Design the stiff layer in the left half of a lifting suit's waist support. Origin: hip axis at the wearer's mid-plane; x back, heights up.

A pivot flange, 44 across, faces inward 181 from the mid-plane, with four M4 threads on a 30 circle, the first 3° above rearward. Through it the suit draws the pelvis forward with up to 193 N.

Inside lies a 10 mm foam pad. Outside, a 1.5 mm fabric cover is glued on, open round the flange; the straps and the belt are fastened to it. The pelvis's side is 169 from the mid-plane and its back at x = 115, rounded to about 90. Two 38 mm straps, at heights 112 and −2, join this half to the other behind; stay 50 from the mid-plane. A 50 mm belt at height 96 leaves forward from x = −80, turned 40° inward.

The rising thigh needs the space ahead of x = −45 below height 55. It is hot, sweaty work. 200 a year.

The panel works as a wide strap round the hip that must also hold its shape. ABS sheet, 2 mm thick, is cut flat and draped hot over a form. At 200 a year a simple form is enough.

It runs flat past the pivot, turns round the back on a 100 mm radius, and ends 60 mm from the mid-plane. In front it bends 40° inward, so the belt pulls in line with it.

Behind and beside the hip the panel is 179 mm high, which spreads the load. From 40 mm ahead of the axis only the upper 70 mm go on, to carry the belt and leave the thigh free.

Sixteen 28 mm holes let heat out at the back. The cover lies over them all, so its fabric must breathe, and no glue may go on it where it spans a hole. The upper strap covers the top four almost wholly, and the lower strap parts of four more, so the lower twelve do most of the work. Where four stand above each other, 67 mm of sheet remain: 193 / (67 × 2) = 1.4 MPa. The webs are 8 and 14 mm wide. Four 4.5 mm holes take the pivot's screws.

The model, in CadQuery:

```python
"""Left waist core."""

from math import cos, degrees, radians, sin, tan
import cadquery as cq

WAIST_LEAN = 16
POD_LEAN = 4
WAIST_OFF_MIDDLE = 22
CLEAR = {2.5: 2.9, 3: 3.4, 4: 4.5, 5: 5.5}
POD_SPAN = 230  # from the wearer's middle
INNER_FACE = -44
PIVOT_FLANGE = 4
PIVOT_PCD = 30
WAIST_CORE = 2
WAIST_EDGES = (-48, 131)
WAIST_BAND = 70
WAIST_CUT = -40
WAIST_SIDE = POD_SPAN + INNER_FACE - 1 - PIVOT_FLANGE - WAIST_CORE / 2
WAIST_BACK, WAIST_R, WAIST_GAP = 126, 100, 60
WAIST_FRONT = -80
WAIST_FRONT_BEND, WAIST_FRONT_R = 40, 80
WAIST_TIP = 60
WAIST_VENT, WAIST_VENT_PITCH = 28, (36, 42)


def polar(radius, angle, at=(0, 0)):
    return at[0] + radius * cos(radians(angle)), at[1] + radius * sin(radians(angle))


PIVOT_IN_WAIST = POD_LEAN + WAIST_OFF_MIDDLE + WAIST_LEAN


def waist_front(reach):
    """That far along the panel's slanted front, on the left side."""
    x, y = polar(reach, WAIST_FRONT_BEND)
    return WAIST_FRONT - x, y - WAIST_SIDE


low, top = WAIST_EDGES
half = WAIST_CORE / 2
tip = waist_front(WAIST_TIP)
outward = -90 - WAIST_FRONT_BEND  # the way the slanted front faces
front_bend = (WAIST_FRONT + WAIST_FRONT_R * tan(radians(WAIST_FRONT_BEND / 2)), WAIST_FRONT_R - WAIST_SIDE)
back_bend = (WAIST_BACK - WAIST_R, WAIST_R - WAIST_SIDE)

# The bent sheet, seen from above
piece = (
    cq.Workplane("XY", origin=(0, 0, low))
    .moveTo(*polar(half, outward, tip))
    .lineTo(*polar(WAIST_FRONT_R + half, outward, front_bend))
    .tangentArcPoint((front_bend[0], -WAIST_SIDE - half), relative=False)
    .lineTo(back_bend[0], -WAIST_SIDE - half)
    .tangentArcPoint((WAIST_BACK + half, back_bend[1]), relative=False)
    .lineTo(WAIST_BACK + half, -WAIST_GAP)
    .lineTo(WAIST_BACK - half, -WAIST_GAP)
    .lineTo(WAIST_BACK - half, back_bend[1])
    .tangentArcPoint((back_bend[0], -WAIST_SIDE + half), relative=False)
    .lineTo(front_bend[0], -WAIST_SIDE + half)
    .tangentArcPoint(polar(WAIST_FRONT_R - half, outward, front_bend), relative=False)
    .lineTo(*polar(-half, outward, tip))
    .close()
    .extrude(top - low)
)

# Only the upper band runs on to the front
below_band = (
    cq.Workplane("XY")
    .box(100, 100, top - WAIST_BAND - low + 10, centered=False)
    .translate((WAIST_CUT - 100, -WAIST_SIDE - 10, low - 10))
)
piece = piece.cut(below_band)

# Corners of the sheet
for corner, radius in [
    ((*tip, top), 12),
    ((*tip, top - WAIST_BAND), 12),
    ((WAIST_CUT, -WAIST_SIDE, top - WAIST_BAND), 8),
    ((WAIST_CUT, -WAIST_SIDE, low), 25),
    ((WAIST_BACK, -WAIST_GAP, low), 15),
    ((WAIST_BACK, -WAIST_GAP, top), 15),
]:
    piece = piece.edges(cq.selectors.NearestToPointSelector(corner)).fillet(radius)

# Pivot bolts
bolts = (
    cq.Workplane("XZ", origin=(0, -WAIST_SIDE, 0))
    .polarArray(PIVOT_PCD / 2, 45 - PIVOT_IN_WAIST, 360, 4)
    .circle(CLEAR[4] / 2)
    .extrude(WAIST_CORE, both=True)
)
piece = piece.cut(bolts)

# Vents, in upright rows around the back bend
vent_radius = WAIST_R * sin(WAIST_VENT / 2 / WAIST_R)  # the bend shortens a hole to its chord
for i in range(4):
    angle = -45 + degrees((i - 1.5) * WAIST_VENT_PITCH[0] / WAIST_R)
    row = cq.Plane(
        origin=(*polar(WAIST_R, angle, back_bend), (low + top) / 2),
        xDir=(0, 0, 1),
        normal=(*polar(1, angle), 0),
    )
    vents = (
        cq.Workplane(row)
        .rarray(WAIST_VENT_PITCH[1], 1, 4, 1)
        .circle(vent_radius)
        .extrude(2 * WAIST_CORE, both=True)
    )
    piece = piece.cut(vents)

result = piece
```
